Background: a small gear motor drives the lead screw of a drone's landing leg. This part fixes the motor to the bearing housing and keeps the bearings in.

Requirements, from the housing's face and the screw's axis:
- Housing: 15 mm bore; the bearings' outer rings, 15 mm outside, begin 10 mm deep. M3 threads lie 5 mm up and 10 mm to one side, and 5 mm down and 10 mm to the other.
- Motor: 16 mm diameter, centring boss 5 mm, two M2 threads 11 mm apart on the vertical line.
- A 9 mm coupling turns in the bore. Its set screw is reached from below, 4 mm deep.
- The motor's face must lie 1.5 to 2.5 mm outside the housing.
- Load: 83 N along the axis, 0.03 N m of torque.
- Side plates 29.4 mm apart limit the width.
- 120 a year.

One piece has to centre the motor, clamp two bearings and leave a way to the set screw. I mill it from 6061 as a 2 mm flange, 19 × 27.6 mm, with two curved lugs.

The lugs are 14.94 mm across, so they slide into the 15 mm bore and centre the motor. Inside they are 12.5 mm, clear of the coupling. They are 10.4 mm long against a depth of 10 mm. A normal 696 bearing may be up to 0.12 mm narrow, so a pair can be 0.24 mm short, and lugs of 10.1 mm would then leave 0.14 mm of play. With 10.4 mm the flange always stands off the housing, by 0.16 to 0.4 mm, and its two screws press the outer rings home without any play. The motor's face lies 2.16 to 2.4 mm outside the housing, within its limits.

Between the lugs are 6 mm gaps, above and below. The lower one gives access to the set screw. The motor's M2 screws also lie in these gaps, with their heads countersunk into the flange, so a hexagon key reaches them and nothing touches the coupling. A 5.2 mm hole takes the motor's boss.

The model, in CadQuery:

```python
"""Motor mount. Two lugs centre it in the housing and hold the bearings in; the set screw is reached between them.

The flange's inner face is z = 0, z runs into the housing, and x points down."""

import cadquery as cq

CLEAR = {2: 2.4, 3: 3.4, 4: 4.2}
SINK_D = {2: 4.5, 3: 6.75}  # countersinks for ISO 10642
HOUSING_L = 22
HOUSING_LIP = 2
HOUSING_HOLE = 12.5
SCREW_BEARING = (6, 15, 5)  # 696
MOUNT, MOUNT_BORE, MOUNT_HOLES, MOUNT_NIP = (27.6, 19, 2), 5.2, 11, 0.4  # with bearings of full width the flange stands off by the nip, with the narrowest pair by 0.24 less, and its lugs press the outer rings
LUG_L, LUG_PLAY, LUG_GAP = HOUSING_L - HOUSING_LIP - 2 * SCREW_BEARING[2] + MOUNT_NIP, 0.06, 6
MOUNT_SCREWS = [(5, 10), (-5, -10)]  # up, sideways

lugs = (
    cq.Workplane("XY")
    .circle((SCREW_BEARING[1] - LUG_PLAY) / 2)
    .circle(HOUSING_HOLE / 2)
    .extrude(LUG_L)
    .cut(cq.Workplane("XY").rect(MOUNT[1], LUG_GAP).extrude(LUG_L))
)

mount = (
    cq.Workplane("XY")
    .rect(MOUNT[1], MOUNT[0])
    .extrude(-MOUNT[2])
    .edges("|Z")
    .fillet(2)
    .union(lugs)
    .pushPoints([(0, 0)])
    .hole(MOUNT_BORE)
    .pushPoints([(-up, y) for up, y in MOUNT_SCREWS])
    .hole(CLEAR[3])
    .pushPoints([(-MOUNT_HOLES / 2, 0), (MOUNT_HOLES / 2, 0)])
    .cskHole(CLEAR[2], SINK_D[2], 90)
)

result = mount
```
